Two of these posts, 1,000 a year, guide and carry the dough carriage of a noodle machine over 94 mm of travel, each sliding in a ball bush of 16 mm bore and 70 mm length. The carriage plate's underside is 201 mm above the top face of the crosspiece that lifts the posts; the plate has a 9 mm hole, and the crosspiece a recess 16.2 mm wide and 2 mm deep with a 9 mm hole through its floor. Each post takes up to 450 N along its length and, when hands press on the far end of the dough tray, 24 N m of bending, in a place where flour and steam reach it.

Balls run directly on this part, so its surface must be hard and true. Chromed, hardened shaft bar of 16 mm comes that way, and I only saw it, face the ends and tap them.

The length is 201 + 2 = 203 mm, so the foot fills the recess and is located by it. An M8 thread in each end, 18 mm deep, takes a screw through the neighbour's 9 mm hole. Nothing then stands out past the post's diameter, and it can be slid through its bush from above. Both ends are alike, and their 0.5 mm chamfers protect the bush's seals.

Bending at the tapped ends gives 24 N m / 377 mm³ = 64 MPa. The butt joint is a ring 15 mm outside and 9 mm inside. To keep its edge from opening, the M8 screw must hold about 9.4 kN, which a class 8.8 screw exceeds at normal tightening.

The part in build123d (millimetres):

```python
"""Lift post, upright; z = 0 is its foot, 2 mm below the crosspiece's top face."""

from math import radians, tan
from build123d import *

PITCH = {3: 0.5, 4: 0.7, 5: 0.8, 6: 1, 8: 1.25, 10: 1.5}
LIFT_RANGE = (-3, 91)  # the carriage's lowest and highest places, from the one at which CARRIAGE_W and YOKE_TOP are taken
SEAT_W = 142
POST_D = 16
POST_SINK = 2
BUSH_L = 70
BUSH_FLANGE_T = 6
CARRIAGE_W = 188  # underside of the carriage
YOKE_TOP = SEAT_W + BUSH_FLANGE_T - BUSH_L - LIFT_RANGE[1]
POST_L = CARRIAGE_W - YOKE_TOP + POST_SINK
UP = (Align.CENTER, Align.CENTER, Align.MIN)
WAYS = {"+z": (0, 0, 0), "-z": (180, 0, 0), "+x": (0, 90, 0), "-x": (0, -90, 0), "+y": (-90, 0, 0), "-y": (90, 0, 0)}


def at(x, y, z, way="+z", turn=0):
    """A place whose z axis points that way."""
    return Location((x, y, z), WAYS[way]) * Rot(0, 0, turn)


def tapped(d, deep):
    """A blind tapped hole, drilled three pitches deeper than its thread."""
    core, drilled = (d - PITCH[d]) / 2, deep + 3 * PITCH[d]
    with BuildPart() as hole:
        with BuildSketch(Plane.XZ):
            Polygon((0, 0), (d / 2, 0), (d / 2, -deep), (core, -deep), (core, -drilled), (0, -drilled - core * tan(radians(20))), align=None)
        revolve(axis=Axis.Z)
    return hole.part


POST_TAP = 18
d = POST_D
length = POST_L
thread = 8
deep = POST_TAP

with BuildPart() as bar:
    Cylinder(d / 2, length, align=UP)
    chamfer(bar.edges().filter_by(GeomType.CIRCLE), 0.5)
    if thread:
        with Locations(at(0, 0, length), at(0, 0, 0, "-z")):
            add(tapped(thread, deep), mode=Mode.SUBTRACT)

result = bar.part
```
